- The robot's waist must not turn past its limit if control is lost. This part is the fixed half of the hard stop.
- Datum: waist axis, and underside of the fixed drum (Ø280, 100 high).
- The drum has a flat at 139 from the axis. In it is an upright slot, 16 wide, with its floor at 135, open from height 12 to 78. Two M6 threads lie in the floor at heights 30 and 58.
- The turning rim has a radius of 144 and starts at height 102. Its lug spans radius 132 to 160 and height 102 to 116.
- Two polyurethane buffers, Ø12 x 5 with M4 studs, take slow overruns from either side.
- At full speed the arm brings 184 J. The part may then be spoilt, but must stop the arm.
- 300 a year, plus spares.

A rigid stop would pass 184 J on as a very high force, so I let this one bend. It is milled from quenched and tempered C45 flat bar, 26 x 15.8 x 96, and stands in the drum's slot.

The upper 46 mm is cut back by 12 on the drum side. That clears the turning rim by 3 mm and leaves a free end of 14 x 15.8. The buffers sit 39 mm above the step. At a yield stress of about 430 MPa, the end gives way at 430 x (14 x 15.8² / 4) / 39 = 9.6 kN, and 184 J takes about 19 mm of bending. After that the part is replaced.

It has 0.1 mm of play on each side in the slot, and the screws have 0.3 in their 6.6 mm holes. The slot's walls therefore take the sideways force, and the screws, free of shear, hold the part in. Their heads are sunk 9 mm. One M4 thread right through the free end takes both buffers.

The model, in CadQuery:

```python
"""J1 stop."""

import cadquery as cq

BUFFER_W, BUFFER_T, BUFFER_Z, BUFFER_TOP, BUFFER_FLAT = 16, 26, 20, 116, -135
BUFFER_RELIEF = (70, 12)
BUFFER_PLAY = 0.2
BUFFER_HOLES = [(30, 0), (58, 0)]  # z, y
BUFFER_CLEAR = 6.6
BUFFER_SINK = (11, 9)  # a counterbore's diameter and depth
BUMPER_THREAD = (-154, 109)  # x, z
BUMPER_D = 4  # threads at their major diameter

back = BUFFER_FLAT - BUFFER_T
relief_z, relief_depth = BUFFER_RELIEF

stop = (
    cq.Workplane("XZ")
    .moveTo(back, BUFFER_Z)
    .lineTo(BUFFER_FLAT, BUFFER_Z)
    .lineTo(BUFFER_FLAT, relief_z)
    .lineTo(BUFFER_FLAT - relief_depth, relief_z)  # the free end clears the drum and the turret's rim
    .lineTo(BUFFER_FLAT - relief_depth, BUFFER_TOP)
    .lineTo(back, BUFFER_TOP)
    .close()
    .extrude((BUFFER_W - BUFFER_PLAY) / 2, both=True)
)

stop = (
    stop.copyWorkplane(cq.Workplane("ZY", origin=(back, 0, 0)))
    .pushPoints(BUFFER_HOLES)
    .cboreHole(BUFFER_CLEAR, *BUFFER_SINK)
)

stop = (
    stop.copyWorkplane(cq.Workplane("XZ", origin=(0, -BUFFER_W / 2, 0)))
    .pushPoints([BUMPER_THREAD])
    .hole(BUMPER_D)
)

result = stop
```
